A two-wheeled carriage rocks 6 degrees each way on a fixed 25 mm pin. I need the part that joins the carriage's plate to the pin's bushes. Datum: the plate's inner face; outward is positive.

The plate is 8 mm thick, with a 38 mm bore and three M5 clearance holes on a 52 mm circle, one of them straight above the centre. The pin comes from a hanger whose face is at 62 mm, with a 2 mm thrust washer on it. Two flanged bushes, 25 x 28 x 16 mm with 35 x 1.5 mm flanges, run on the pin. A retaining collar, 35 mm across, closes the pin's inner end between -6.7 and -12.7 mm. A brush support bolts on at -14 mm, with two M5 bolts 27 mm either side of centre and level with it. An oil seal of 35 mm bore grips this part between 54 and 57 mm. At worst the carriage twists on the pin with 153 N m. Outdoor use, 300 a year.

Every surface here is round and shares one axis, so the sleeve is turned from 6061-T6 bar, with its flange drilled and tapped afterwards.

The worst load is the twist of 153 N m, so the bushes belong as far apart as the room allows. The sleeve runs out to 58.3 mm, which leaves 0.2 mm of end play at the thrust washer. The other bush sits at -5 mm. Their middles are then 49 mm apart, and each carries about 3.1 kN, or 8.6 MPa on the plain bush.

Outside the plate the sleeve is 36 mm across, half a millimetre of grip all round for the oil seal. With a 28 mm bore the wall is 4 mm, and the bending stress beside the plate is about 46 MPa.

The flange is 64 mm across and 14 mm thick. A recess 38 mm wide and 9 mm deep hides the retaining collar, so the brush support can bolt flat over it. Five M5 threads serve the plate and the support.

CAD program (FreeCAD, mm):

```python
"""Pivot sleeve."""

import math
import FreeCAD as App
import Part
from FreeCAD import Vector

LEAD_IN = 0.5
PLATE_T, PLATE_OFF = 8, 18
LOWER_Y = -PLATE_OFF
RAIL_START = -80
FLANGE_D = 64
FLANGE_T = 5
SPIGOT_D = 38
FLANGE_CIRCLE, FLANGE_SCREWS = 52, 3
SPIGOT_PLAY = 0.04
HEIGHT_BOLT_X = 27
PIN_D = 25
PIVOT_END_PLAY = 0.2
THRUST_WASHER = (PIN_D, 35, 2)  # DIN 988 S
BUSH, BUSH_FLANGE, SLEEVE_D = (PIN_D, 28, 16), (35, 1.5), 36  # ISO 3547 flanged bush
CAP_BACK = LOWER_Y - RAIL_START
SLEEVE_END = CAP_BACK - THRUST_WASHER[2] - BUSH_FLANGE[1] - PIVOT_END_PLAY
SLEEVE_FLANGE_T = 14
COLLAR_ROOM = 38
SIDES = (1, -1)


def pair(x, *rest):
    return [(side * x, *rest) for side in SIDES]


def stepped(steps, bore):
    """Half the section of a turned piece, from steps (diameter, from, to) outside and inside."""
    outer = [Vector(d / 2, 0, z) for d, *ends in steps for z in ends]
    inner = [Vector(d / 2, 0, z) for d, *ends in bore for z in ends]
    return Part.Face(Part.makePolygon(outer + inner[::-1] + outer[:1]))


def rims(part, *wanted):
    """The round edges with these (diameter, height)."""
    circles = [e for e in part.Edges if isinstance(e.Curve, Part.Circle)]
    return [e for e in circles if any(abs(2 * e.Curve.Radius - d) < 1e-3 and (e.Curve.Center - Vector(0, 0, z)).Length < 1e-3 for d, z in wanted)]


def on_circle(centre, diameter, count, start):
    angles = [math.radians(start + 360 * k / count) for k in range(count)]
    return [(centre[0] + diameter / 2 * math.cos(a), centre[1] + diameter / 2 * math.sin(a)) for a in angles]


def flange_screws(x, y):
    return on_circle((x, y), FLANGE_CIRCLE, FLANGE_SCREWS, 90)


SLEEVE_THREADS = flange_screws(0, 0) + pair(HEIGHT_BOLT_X, 0)

spigot, back = SPIGOT_D - SPIGOT_PLAY, -SLEEVE_FLANGE_T
section = stepped([(FLANGE_D, back, 0), (spigot, 0, PLATE_T), (SLEEVE_D, PLATE_T, SLEEVE_END)], [(COLLAR_ROOM, back, -FLANGE_T), (BUSH[1], -FLANGE_T, SLEEVE_END)])
sleeve = section.revolve(Vector(0, 0, 0), Vector(0, 0, 1), 360)
sleeve = sleeve.makeChamfer(LEAD_IN, rims(sleeve, (FLANGE_D, back), (FLANGE_D, 0), (spigot, PLATE_T), (SLEEVE_D, SLEEVE_END), (COLLAR_ROOM, back), (BUSH[1], -FLANGE_T), (BUSH[1], SLEEVE_END)))
for x, y in SLEEVE_THREADS:
    sleeve = sleeve.cut(Part.makeCylinder(5 / 2, SLEEVE_FLANGE_T + 2, Vector(x, y, back - 1)))

result = sleeve
Part.show(result)
```
